At the tip of a boat's litter guide arm an upright ties two aluminium rails together. A plastic roller turns on it and runs along canal walls.

- Upper rail: 18 mm tube, level.
- Lower rail: 25 mm tube, falling 2 degrees toward the tip. The axes are 127.5 mm apart at the upright.
- Both rails are welded to it, and the finished arm is anodised all over in a bath.
- Roller: two half shells screwed together round the upright, 104.5 mm long, with a 16.5 mm bore whose ends are bevelled 2 mm to clear the upright's welds. It must turn freely between the rails.
- Up to 85 N from the wall, square to the arm.
- The lower end is in fresh water, with sand and frost.
- 200 a year.

The roller's bore asks for a round post of 16 mm, which leaves 0.5 mm for sand and free running. I saw it from 6061 tube, so it welds and anodises like the rails.

Strength is no issue. With 85 N at the middle of the 106 mm between the rails, and simple supports, the moment is 2.3 N m. The 3 mm wall gives 341 mm³, so the stress is about 7 MPa.

The ends are notched to the rails: 18 mm across at the top, and 25 mm at the bottom, tilted by the same 2 degrees. The post then sits on both tubes without a gap, save at its flanks, where the ends are cut flat and leave up to 0.9 mm for the weld to fill. It is 112 mm long overall. The welds may stand out 2 mm at most from the post, or the roller's bevels rub on them.

Welded shut, the tube would trap hot gas, and acid from the bath behind any pore in a weld. A 4 mm hole through both walls at mid-height vents it, where the roller covers it. The hole runs along the rails, so the arm is lifted from the bath and rinsed with its rails upright: the post then lies level and drains. Held upright, its lower half would keep the acid. Afloat, that half fills with water in the same way, and keeps it when the boat is taken ashore, where frost could split the post. So before frost the arm is taken off and hung with its rails upright until the post has drained.

CAD program (CadQuery, mm):

```python
"""Tip post."""

import math
import cadquery as cq

RAIL_D, POST_D, POST_PITCH, UPPER_RAIL_Z = 18, 16, 580, 233
POST_WALL = 3
LOWER_RAIL_D = 25
LOWER_RAIL_Z, LOWER_RAIL_FALL = 146, 2  # at the root; it falls so that the tip stays in the water when the load trims the bow up
BAYS = 2
COPE_LAND = 5
LOWER_COPE_LAND = 10.5
DRAIN_D = 4
ARM_L = BAYS * POST_PITCH


def tan(degrees):
    return math.tan(math.radians(degrees))


def middle(pair):
    return (pair[0] + pair[1]) / 2


def span(pair):
    return pair[1] - pair[0]


def round_tube(d, wall, length):
    return cq.Workplane("XY").circle(d / 2).circle(d / 2 - wall).extrude(length)


def rail_gap(x):
    """Between the rails' axes, so far along the arm."""
    return UPPER_RAIL_Z - LOWER_RAIL_Z + x * tan(LOWER_RAIL_FALL)


def post_ends(x):
    return LOWER_COPE_LAND - rail_gap(x), -COPE_LAND


def post_holes(x):
    """Height, diameter and fall of the two copes and the vent."""
    return (0, RAIL_D, 0), (-rail_gap(x), LOWER_RAIL_D, LOWER_RAIL_FALL), (middle(post_ends(x)), DRAIN_D, 0)


x = ARM_L

tube = round_tube(POST_D, POST_WALL, span(post_ends(x))).translate((0, 0, post_ends(x)[0]))
for z, d, fall in post_holes(x):
    tube = tube.cut(
        cq.Workplane("YZ")
        .circle(d / 2)
        .extrude(POST_D, both=True)
        .rotate((0, 0, 0), (0, 1, 0), fall)
        .translate((0, 0, z))
    )

result = tube
```
